Cables rise through the waist of a robot inside a fixed plastic liner, while the torso turns round it by 170° each way. The torso's hole is much wider than the liner. This part fills the difference and steadies the liner's free end. Heights run upward from the waist gear's output face, on the waist axis.

- Torso: a recess 106 mm across from z 0 to 3, open downward, then a 100 mm hole.
- Liner: 46.6 mm outside, ending at z 2.5. It may press sideways with about 20 N, and must enter blind as the torso is lowered.
- The gear's face at z 0 covers the recess from below and must not be loaded.
- Three cable bundles leave the liner upward and rub on whatever surrounds them.
- Dry indoor air; 100 a year.

This is a plain ring, so I turn it from hollow aluminium bar. Its rim is 105.94 mm across, which leaves a thin film for adhesive in the recess. The rim's underside starts at z 0.2, so the gear never touches it, yet the gear's face keeps the ring from dropping if the bond fails.

The bore is 46.9 mm, 0.3 over the liner: free to turn, but close enough to steady it. It runs straight to z 3.5, past the liner's tip, and has a 0.5 mm chamfer below to catch the liner on the way in.

Above that the cables matter more. The ring goes on up to z 10, and its bore opens in two slopes to 60 mm, so the bundles lean on a flare and not on a square corner. Plain slopes would leave three sharp ridges, at z 4, 8 and 10, where the flare turns by 27°, 37° and 27°. They could chafe the bundles, so each is rounded to a 2 mm radius. The body is 97 mm across and clears the torso's hole by 1.5 mm all round.

The model, in FreeCAD:

```python
"""Waist guide."""

import math
import FreeCAD as App
import Part
from FreeCAD import Vector

LEAD_IN = 0.5
GLUE_PLAY = 0.06
BORE = 48
LINER_D = BORE - 1.4
GUIDE_D = LINER_D + 0.3  # the next link's bore, in which the liner's far end runs
LINER_GUIDE = 3
WAIST_HOLE = 100
WAIST_GUIDE_D = 106
WAIST_GUIDE_T = 10
FLARE_ROUND = 2  # on the flare's three ridges, where the cables rub


def broken(profile):
    """A half section of (r, z) corners; a third number chamfers that corner."""
    out = []
    for before, here, after in zip([profile[-1], *profile], profile, [*profile[1:], profile[0]]):
        if len(here) == 2:
            out.append(here)
            continue
        for other in (before, after):
            share = here[2] / math.dist(here[:2], other[:2])
            out.append((here[0] + (other[0] - here[0]) * share, here[1] + (other[1] - here[1]) * share))
    return out


def turned(profile, rounds=()):
    """Revolves a half section about the z axis; rounds: (corner, radius)."""
    corners = broken(profile)
    points = [Vector(r, 0, z) for r, z in corners]
    radii = dict(rounds)
    edges = []
    ends = []  # where the outline reaches and leaves each corner
    for i, point in enumerate(points):
        if corners[i] not in radii:
            ends.append((point, point))
            continue
        radius = radii[corners[i]]
        back = (points[i - 1] - point).normalize()
        ahead = (points[(i + 1) % len(points)] - point).normalize()
        half = back.getAngle(ahead) / 2
        inward = (back + ahead).normalize()
        start = point + back * (radius / math.tan(half))
        end = point + ahead * (radius / math.tan(half))
        middle = point + inward * (radius / math.sin(half) - radius)
        ends.append((start, end, middle))
    for i, here in enumerate(ends):
        if len(here) == 3:
            edges.append(Part.Arc(here[0], here[2], here[1]).toShape())
        edges.append(Part.LineSegment(here[1], ends[(i + 1) % len(ends)][0]).toShape())
    return Part.Face(Part.Wire(edges)).revolve(Vector(0, 0, 0), Vector(0, 0, 1), 360)


def waist_guide_section():
    """It closes the torso's wide hole down to the waist liner's far end, with a flared mouth for the harnesses."""
    rim, body, guide, step = (WAIST_GUIDE_D - GLUE_PLAY) / 2, WAIST_HOLE / 2 - 1.5, GUIDE_D / 2, LINER_GUIDE
    return [(rim, 0.2, 0.3), (rim, step, 0.3), (body, step), (body, WAIST_GUIDE_T, LEAD_IN), (guide + 6, WAIST_GUIDE_T), (guide + 2, WAIST_GUIDE_T - 2), (guide, step + 1), (guide, 0.2, LEAD_IN)]


section = waist_guide_section()
result = turned(section, rounds=[(corner, FLARE_ROUND) for corner in section[4:7]])
Part.show(result)
```
